Three small gears in a row, in the dry forearm of an underwater arm, need support on their free side. They stand on a motor plate at 0 and fill 0.6 to 3.6 mm: a 7.6 mm gear on the centre and two 7 mm pinions at 7.6 and 6.5 mm to either side. The pinions' steel hubs, 3.97 mm across, reach on to 5.6 mm, turn at up to 215 rpm and press sideways with about 90 N. A 4 x 7 x 2 mm ball bearing for the centre shaft starts at 3.8 mm. An internal gear of 20.8 mm tip diameter turns round it all and meshes with the outer pinion. Round the gears the plate has a rim, 0.3 mm high and 20.55 mm in bore, to centre whatever stands there. Above 5.7 mm sits a carrier with a 10.05 mm bore and a thrust bearing that pushes down with 600 N. Four M1.6 screws, 6.6 x 16.2 mm apart, and two sliding 2 mm dowels at 6.6 mm radius pass through. 200 a year.

There is no room for two more ball bearings, so the bridge itself is the bearing. In phosphor bronze, plain 4 mm holes carry the pinions' hubs: 90 N on 4 x 1.8 mm is about 12 MPa, at low speed.

It is turned to 20.5 mm, which passes inside the internal gear. Then a passage 8.6 mm wide and 3.8 mm high is milled across it. That clears the row of gears, lets the outer pinion reach its mate, and leaves two feet to stand on the plate. The screws go through the feet. Their 1.7 mm holes are too loose to place the bridge: the plate's rim centres the feet with 0.05 mm of play, and the pinions' hubs line it up before the screws are tightened.

The deck over the gears is 1.9 mm thick. A boss of 10 mm, 0.4 mm high, centres the carrier and takes the thrust bearing. It is wider than the passage, so part of the 600 N goes straight into the feet. The ball bearing is bonded in the middle hole, and the dowels have 2.3 mm holes, so they slide without touching.

CAD program (OpenSCAD, mm):

```openscad
// Gear bridge. Spans the three small gears on two feet: both pinions' hubs run in its bronze, and it holds the centre shaft's ball bearing.

$fn = 96;
eps = 0.01;

COLLAR_D = 40;
GLUE_GAP = 0.02;  // in seats that take retaining compound
PLATE_FACE = 87;
M1_6_HOLE = 1.7;
MODULE = 0.4;
PINION_Z = 15;
GEAR_Z = 17;
RING_Z = 53;
GEARS_AT = 87.6;
GEAR_W = 3;
SHIFT = 0.25;  // profile shift of the pinions and the ring gear
WRIST_MOTOR_AT = MODULE * (RING_Z - PINION_Z) / 2;
JAW_MOTOR_AT = MODULE * ((PINION_Z + GEAR_Z) / 2 + SHIFT);
MOTOR_SPOTS = [[WRIST_MOTOR_AT, 0], [-JAW_MOTOR_AT, 0]];
PINION_HUB_D = 4;
WEB_BEARING = [4, 7, 2];
THRUST_BEARING = [5, 10, 4];
BRIDGE_D = 20.5;
BRIDGE_GAP = 8.6;
BRIDGE_T = 1.9;
BRIDGE_BOSS_H = 0.4;
BRIDGE_CHAMFER = 0.2;
BRIDGE_AT = GEARS_AT + GEAR_W + 0.2;
CARRIER_AT = BRIDGE_AT + BRIDGE_T;
CARRIER_SCREWS = [6.6, 16.2];  // four M1.6 through carrier and bridge
GUIDE_D = 2;
GUIDE_R = 6.6;

top = CARRIER_AT - PLATE_FACE;

// The bridge as turned; z = 0 is the soles of its feet.
module bridge_section() {
    r = BRIDGE_D / 2;
    boss = THRUST_BEARING[1] / 2;
    polygon([
        [0, 0],
        [r, 0],
        [r, top - BRIDGE_CHAMFER],
        [r - BRIDGE_CHAMFER, top],
        [boss, top],
        [boss, top + BRIDGE_BOSS_H],
        [0, top + BRIDGE_BOSS_H]
    ]);
}

module hole(d) {
    translate([0, 0, -eps])
        cylinder(d = d, h = top + BRIDGE_BOSS_H + 2 * eps);
}

module bridge() {
    difference() {
        rotate_extrude() bridge_section();

        translate([-COLLAR_D / 2, -BRIDGE_GAP / 2, -eps])
            cube([COLLAR_D, BRIDGE_GAP, BRIDGE_AT - PLATE_FACE + eps]);

        hole(WEB_BEARING[1] + GLUE_GAP);

        for (spot = MOTOR_SPOTS)
            translate(spot) hole(PINION_HUB_D);

        for (x = [-1, 1], y = [-1, 1])
            translate([x * CARRIER_SCREWS[0] / 2, y * CARRIER_SCREWS[1] / 2])
                hole(M1_6_HOLE);

        for (y = [-1, 1])
            translate([0, y * GUIDE_R]) hole(GUIDE_D + 0.3);
    }
}

bridge();
```
